A thin steel band seals a cylinder from inside, and a second one covers it from outside. This part anchors both at the end cap. It must draw the inner band taut over 2 mm of travel, then press it down.

Distances run outward from the barrel's end with the part at mid-travel; heights run from the inner band's upper face. The cap's pocket is 16.4 mm wide and ends at 15.2 mm. The inner band has a hole at 4.2 mm, for a 2 mm pin, 8 mm long, which must reach 2 mm below the part. An M2.5 screw through the cap's end pulls on the centre line, 2.5 mm up. Two M2 screws enter the cap at 10.2 mm, 11.2 mm apart. The outer band, 7 mm wide, lies 6 mm up; a plate with two M2 screws, 9.6 mm apart at 4.2 mm, holds it, and its tail must stay free for a hook at about 10 mm. Make 6,000 a year.

Small threads that are tightened hard want steel, and the shape is a plain block, so it is sawn from bright S235 bar, milled, tapped and blackened.

It is 12 mm long, from 1.2 to 13.2 mm, which leaves 1 mm of travel each way inside the pocket. It is 16 mm wide, so the pocket guides it with 0.2 mm a side, and 6 mm high, so it presses on one band and carries the other.

The two hold-down screws pass through slots 2.4 mm wide and 4.4 mm long: the block can slide while they are loose. The pin is pressed into a 1.98 mm hole.

The M2.5 hole comes in from the outer end and is drilled 6.5 mm deep. Its point then stops 0.9 mm short of the pin's hole.

Beyond 7.2 mm the top steps down by 1.2 mm. This gives a hook room under the outer band's tail.

CAD program (build123d, mm):

```python
"""Clamp block. The inner band's lock. The tension screw draws it outward, the band with it, and the clamp screws then press it on the band."""

from math import radians, tan
from build123d import *

CORE = {2: 1.6, 2.5: 2.05, 3: 2.5, 4: 3.3, 5: 4.2}  # tap drills
SEAT_Z = 9.7
OUTER_Z = 15.7
BLOCK_X, BLOCK_L, BLOCK_W, BLOCK_R, BLOCK_STEP = 1.2, 12, 16, 0.5, 1.2  # at the middle of its travel
TAKE_UP = 2
PLATE_L = 6
PLATE_PITCH = 9.6
CLAMP_X = 10.2
CLAMP_PITCH = 11.2
CLAMP_M = 2
CLAMP_HOLE = 2.4
ANCHOR_D = 2
ANCHOR_PRESS = 0.02
TENSION_M = 2.5
TENSION_Z = 12.2
TENSION_THREAD, TENSION_DRILL = 5.7, 6.5
BLOCK_H = OUTER_Z - SEAT_Z
ANCHOR_X = BLOCK_X + PLATE_L / 2
DOWN = (Align.CENTER, Align.CENTER, Align.MAX)


def facing(origin, normal):
    """The plane of a hole's mouth; the hole runs against the normal."""
    return Plane(origin=origin, z_dir=normal)


def drill(d, depth):
    """A drilled hole with its 118 degree point, at the current locations."""
    Cylinder(d / 2, depth, align=DOWN, mode=Mode.SUBTRACT)
    with Locations((0, 0, -depth)):
        Cone(0, d / 2, d / 2 / tan(radians(59)), align=DOWN, mode=Mode.SUBTRACT)


def countersink(d):
    Cone(0, d / 2, d / 2, align=DOWN, mode=Mode.SUBTRACT)


def tap(m, thread, depth):
    """A coarse tapped hole with a chamfered mouth, at the current locations."""
    drill(CORE[m], depth)
    Cylinder(m / 2, thread, align=DOWN, mode=Mode.SUBTRACT)
    countersink(m + 0.4)


with BuildPart() as block:
    with BuildSketch(Plane.YZ.offset(BLOCK_X)):
        RectangleRounded(BLOCK_W, BLOCK_H, BLOCK_R, align=(Align.CENTER, Align.MIN))
    extrude(amount=BLOCK_L)
    with Locations((BLOCK_X + PLATE_L, 0, BLOCK_H - BLOCK_STEP)):  # step under the outer band's tail
        Box(BLOCK_L, BLOCK_W, BLOCK_H, align=(Align.MIN, Align.CENTER, Align.MIN), mode=Mode.SUBTRACT)
    with BuildSketch():
        with Locations(*[(CLAMP_X, s * CLAMP_PITCH / 2) for s in (1, -1)]):
            SlotCenterToCenter(TAKE_UP, CLAMP_HOLE)
    extrude(amount=BLOCK_H, mode=Mode.SUBTRACT)
    with Locations((ANCHOR_X, 0, BLOCK_H)):
        Hole((ANCHOR_D - ANCHOR_PRESS) / 2)
        countersink(ANCHOR_D + 0.4)
        with GridLocations(0, PLATE_PITCH, 1, 2):
            tap(CLAMP_M, BLOCK_H, BLOCK_H)
    with Locations(facing((BLOCK_X + BLOCK_L, 0, TENSION_Z - SEAT_Z), (1, 0, 0))):
        tap(TENSION_M, TENSION_THREAD, TENSION_DRILL)

result = block.part
```
